- Forms the moving half of a drone arm's folding joint and holds the arm tube. 8,000 a year.
- Datum: joint face x 0, on the tube's axis; y toward the hinge pin, z along it.
- Tube: carbon fibre, 52 outside, 48 inside, with 6.2 mm holes right across along z at x 100 for a bolt, and in the -y wall at x 68 for the sensor.
- Fixed half: ring face, radius 28.5 to 33. Its ears stand 38.2 apart round a 10 mm pin at y 46, with flanged bushes, 12 outside, 10 long, flange 1.
- The arm folds 122° and must stop there, against two flat lands on the fixed half: z ±9 to ±16, y 33 at the joint face, falling 1° to x -18. A 6 mm locking pin then enters, 16.5 inboard of the hinge pin and 6 beyond it.
- Latch: an M6 bolt at y -46 swings in from outside. Its cam presses toward the joint on a shoe 36 × 10 (12.5 at its middle), back face at x 13, adjustable, with M3 clearance holes at z ±14.5.
- The lever lies along the -y side, over an M5 × 0.5 sensor, 22 long, at x 68 and an M3 stud at x 113. Shut, its tail rests on this part at x 92, y -31.3, which stops the cam 10° past dead centre.
- Loads: 500 N across the arm at x 702; latch pull up to 6.5 kN.
- Outdoors, vibration.

Lugs, ribs and a barrel in one piece, 8,000 times a year, suit a die casting in A380. Only the tube bore, lug faces, bolt seats and holes are machined.

The tube sits 94 mm deep in a 52.2 mm bore, which leaves 0.1 mm all round for adhesive. A cross hole at x 100 takes a 6 mm bolt that holds if the bond fails. The barrel's wall thins from about 5 mm to 3.5 mm at the mouth.

Two hinge lugs, each 9 mm thick, are reamed to 12 mm for the bushes. A heel on them meets the fixed half at 122° and stops the fold.

The latch's 6.5 kN has to reach the barrel. Each latch lug therefore stands on a gusset that runs out to x 56, cored so that it isn't too thick to cast. M5 set screws behind the shoe adjust the pull. A flat rib under the lever carries the sensor and the stud.

The part in CadQuery (millimetres):

```python
"""Hinge sleeve."""

import math
import cadquery as cq

ARM_D, ARM_BORE, BOND_GAP = 52, 48, 0.2
FOLD = 122
ROOT_R = 33
ROOT_WALL = 4.5
PIN_Y = 46
LUG_R = 12
LUG_HALF = 18
LUG_STOCK = 0.65
BUSH_D = 12
BUSH_L = 10
PLUNGER_D = 6
FOLD_LOCK = (-16.5, 6)  # counted from the hinge pin
SLEEVE_L, SLEEVE_R, SLEEVE_NECK, SLEEVE_BAND, SLEEVE_DRAFT = 124, 31, 20, 56, 0.75
SPINE_Y, SPINE_W, LOCK_SENSOR_X, LOCK_STUD_X = -32.5, 10, 68, 113  # a flat rib under the lever carries its sensor and the stud of its safety catch
TUBE_SEAT, SLEEVE_BOLT_X, SLEEVE_FLAT = 30, 100, 29
LATCH_Y = -46
LATCH_SEAT_X, ANVIL_Z, ANVIL_HALF = 16, 7.5, 4.2  # the cam runs in a PTFE-coated shoe on two set screws, which set its pull to 4 kN after painting
GUSSET_TOP, GUSSET_KNEE, GUSSET_TOE, GUSSET_R = -43, -36.5, -25, 6  # gussets lead the latch's pull from its lugs into the sleeve, under the shoe and the cam
GUSSET_BACK, GUSSET_CORES, GUSSET_CORE_D, GUSSET_CORE_L = 37.6, [(-32, -10.5), (-32, 10.5)], 5, 9  # their backs follow the barrel and their feet are cored
SHOE_T = 3
SHOE_HALF = 18
SHOE_SCREW_Z = 14.5
DOWN = (0, 0, -1)


def sin(degrees):
    return math.sin(math.radians(degrees))


def cos(degrees):
    return math.cos(math.radians(degrees))


def tan(degrees):
    return math.tan(math.radians(degrees))


def spun(x, y, angle):
    return x * cos(angle) - y * sin(angle), x * sin(angle) + y * cos(angle)


def outline(points):
    """A closed wire through corners (x, y) or (x, y, radius)."""
    sketch = cq.Workplane("XY")
    for i, here in enumerate(points):
        tip = cq.Vector(*here[:2])
        corner = [tip]
        if len(here) > 2:
            radius = here[2]
            back = (cq.Vector(*points[i - 1][:2]) - tip).normalized()
            on = (cq.Vector(*points[(i + 1) % len(points)][:2]) - tip).normalized()
            half = back.getAngle(on) / 2
            run = radius / math.tan(half)
            corner = [tip + back * run, tip + (back + on).normalized() * (radius / math.sin(half) - radius), tip + on * run]
        corner = [(p.x, p.y) for p in corner]
        sketch = sketch.lineTo(*corner[0]) if i else sketch.moveTo(*corner[0])
        if len(corner) == 3:
            sketch = sketch.threePointArc(corner[1], corner[2])
    return sketch.close()


def turned(profile):
    """Revolves corners (radius, place along the axis) about X."""
    return outline([(x, r, *more) for r, x, *more in profile]).revolve(360, (0, 0, 0), (1, 0, 0))


def pad(points, z0, z1):
    """Extrudes an outline from z0 to z1."""
    return outline(points).extrude(z1 - z0).translate((0, 0, z0))


def hole(at, along, d, depth, tap=0, tap_depth=0):
    """A drilled hole with its point; threads stand at their major diameter."""
    r = d / 2
    mouth = [(tap / 2, 0), (tap / 2, tap_depth), (r, tap_depth)] if tap else [(r, 0)]
    bit = (
        cq.Workplane("XZ")
        .polyline([(0, 0), *mouth, (r, depth), (0, depth + r / tan(59))])
        .close()
        .revolve(360, (0, 0, 0), (0, 1, 0))
    )
    return bit.val().moved(cq.Plane(origin=at, normal=along).location)


def tapped_through(at, along, size, pitch, wall):
    length = math.ceil(wall + 2.1 * pitch)
    return hole(at, along, round(size - pitch, 1), length + 3 * pitch, size, length)


def lug(points, z0, z1, draft=1.2):
    """A cast lug of this outline, which thins both ways from the split."""
    far, lean = 60, 60 * tan(draft)
    wedge = (
        cq.Workplane("XZ")
        .polyline([(-far, z0 + lean), (0, z0), (far, z0 + lean), (far, z1 - lean), (0, z1), (-far, z1 - lean)])
        .close()
        .extrude(80, both=True)
    )
    return pad(points, z0, z1).intersect(wedge)


def sleeve_radius(x):
    return SLEEVE_R - (x - SLEEVE_NECK) * tan(SLEEVE_DRAFT)


HEEL = (-4.75, 17.3)  # counted from the pin; meets the fixed half's lands when the arm is folded
SHOE_X = LATCH_SEAT_X - SHOE_T
SLEEVE_BORE = [(0, TUBE_SEAT), ((ARM_D + BOND_GAP) / 2, TUBE_SEAT), ((ARM_D + BOND_GAP) / 2, SLEEVE_L - 0.8), ((ARM_D + BOND_GAP) / 2 + 1.8, SLEEVE_L + 1), (0, SLEEVE_L + 1)]
LOCK_X, LOCK_Y = spun(*FOLD_LOCK, -FOLD)
SLEEVE_HOLES = [
    hole((0, PIN_Y, LUG_HALF), DOWN, BUSH_D, 2 * LUG_HALF + 2),
    hole((SLEEVE_BOLT_X, 0, SLEEVE_FLAT), DOWN, 6.02, 2 * SLEEVE_FLAT + 2),
    hole((LOCK_X, PIN_Y + LOCK_Y, LUG_HALF), DOWN, PLUNGER_D + 0.2, 2 * LUG_HALF + 1),
]
for x, size in ((LOCK_SENSOR_X, 5), (LOCK_STUD_X, 3)):
    at = (x * cos(SLEEVE_DRAFT), SPINE_Y + x * sin(SLEEVE_DRAFT), 0)
    SLEEVE_HOLES.append(tapped_through(at, (-sin(SLEEVE_DRAFT), cos(SLEEVE_DRAFT), 0), size, 0.5, 6))
SLEEVE_HOLES += [tapped_through((0, LATCH_Y, z), (1, 0, 0), 5, 0.8, SHOE_X - 1) for z in (-ANVIL_Z, ANVIL_Z)]
SLEEVE_HOLES += [tapped_through((0, LATCH_Y, z), (1, 0, 0), 3, 0.5, 6) for z in (-SHOE_SCREW_Z, SHOE_SCREW_Z)]


def sleeve_casting():
    casting = turned([(ROOT_R, 0), (ROOT_R - 0.3, 13), (SLEEVE_R, SLEEVE_NECK), (sleeve_radius(SLEEVE_BAND) + 0.2, SLEEVE_BAND), (sleeve_radius(SLEEVE_BAND), SLEEVE_BAND),
                      (sleeve_radius(SLEEVE_L), SLEEVE_L), (0, SLEEVE_L), (0, 0)])
    ear = [(0, 22), (0, PIN_Y - LUG_R - 0.4), (-LUG_R, PIN_Y - LUG_R, 11.5), (-LUG_R, PIN_Y + 3, 9), (HEEL[0], PIN_Y + HEEL[1]), (0, PIN_Y + HEEL[1] + 0.2), (19, PIN_Y + HEEL[1] - 0.3, 6), (30, ROOT_R, 16), (50, 24), (50, 23)]
    gusset = [(0, -22), (0, GUSSET_TOP), (SHOE_X - 1, GUSSET_TOP + 0.3, 1), (SHOE_X - 1, GUSSET_KNEE, GUSSET_R), (SLEEVE_BAND, GUSSET_TOE), (SLEEVE_BAND, -22)]
    spine = []
    for x, half in ((8, SPINE_W / 2 + 1), (SLEEVE_L, SPINE_W / 2 - 1)):
        low = SPINE_Y + x * tan(SLEEVE_DRAFT)
        corners = [(low, -half), (-25, -half), (-25, half), (low, half)]
        spine.append(cq.Wire.makePolygon([cq.Vector(x, y, z) for y, z in corners], close=True))
    casting = casting.union(cq.Workplane(obj=cq.Solid.makeLoft(spine, True)))
    casting = casting.union(pad([(0, -28), (0, LATCH_Y + 3.02), (5, LATCH_Y + 3.15), (5, -28)], -4, 4))  # the swing bolt lies on this saddle
    casting = casting.union(pad([(0, -6), (3, -6), (3, 6), (0, 6)], ROOT_R - 2, ROOT_R))  # land of the gate
    for face in (-1, 1):
        casting = casting.union(lug(ear, *sorted((face * (LUG_HALF + 1 - BUSH_L), face * (LUG_HALF + LUG_STOCK)))))
        casting = casting.union(lug([(0, -28), (0, LATCH_Y - 6), (SHOE_X - 1, LATCH_Y - 5.6, 1.5), (SHOE_X - 1, -29)], face * ANVIL_Z - ANVIL_HALF, face * ANVIL_Z + ANVIL_HALF))
        casting = casting.union(lug([(0, LATCH_Y + 5), (0, LATCH_Y - 5), (6, LATCH_Y - 4.8, 1), (6, LATCH_Y + 4.8, 1)], *sorted((face * ANVIL_Z, face * (SHOE_HALF + 0.3)))))
    backs = turned([(0, 0), (50, 0), (50, SHOE_X - 1), (GUSSET_BACK, SHOE_X - 1, GUSSET_R), (SLEEVE_R, SLEEVE_BAND), (0, SLEEVE_BAND)])
    for face in (-1, 1):
        casting = casting.union(lug(gusset, *sorted((face * (ANVIL_Z - ANVIL_HALF), face * (SHOE_HALF + 0.3)))).intersect(backs))
    for y, z in GUSSET_CORES:
        core = cq.Solid.makeCone(GUSSET_CORE_D / 2, GUSSET_CORE_D / 2 - GUSSET_CORE_L * tan(3), GUSSET_CORE_L, cq.Vector(0, y, z), cq.Vector(1, 0, 0))
        casting = casting.cut(cq.Workplane(obj=core))
    return casting.cut(turned([(0, 0), (ROOT_R - ROOT_WALL, 0), (26, TUBE_SEAT - 4), (ARM_BORE / 2 - 0.4, TUBE_SEAT - 2), (ARM_BORE / 2 - 0.5, TUBE_SEAT + 0.5), (24.4, TUBE_SEAT + 0.5), (25.7, SLEEVE_L), (0, SLEEVE_L)]))


sleeve = sleeve_casting().cut(turned(SLEEVE_BORE))
sleeve = sleeve.cut(
    cq.Workplane("YZ", origin=(-20, 0, 0))
    .pushPoints([((ROOT_R + 70) / 2, face * (LUG_HALF + 25) / 2) for face in (-1, 1)])
    .rect(70 - ROOT_R, 25 - LUG_HALF)
    .extrude(75)
)
# seats of the cross bolt
sleeve = sleeve.cut(
    cq.Workplane("XZ", origin=(0, 40, 0))
    .pushPoints([(SLEEVE_BOLT_X, face * (SLEEVE_FLAT + 8)) for face in (-1, 1)])
    .slot2D(34, 16)
    .extrude(52)
)
for bit in SLEEVE_HOLES:
    sleeve = sleeve.cut(cq.Workplane(obj=bit))

result = sleeve
```
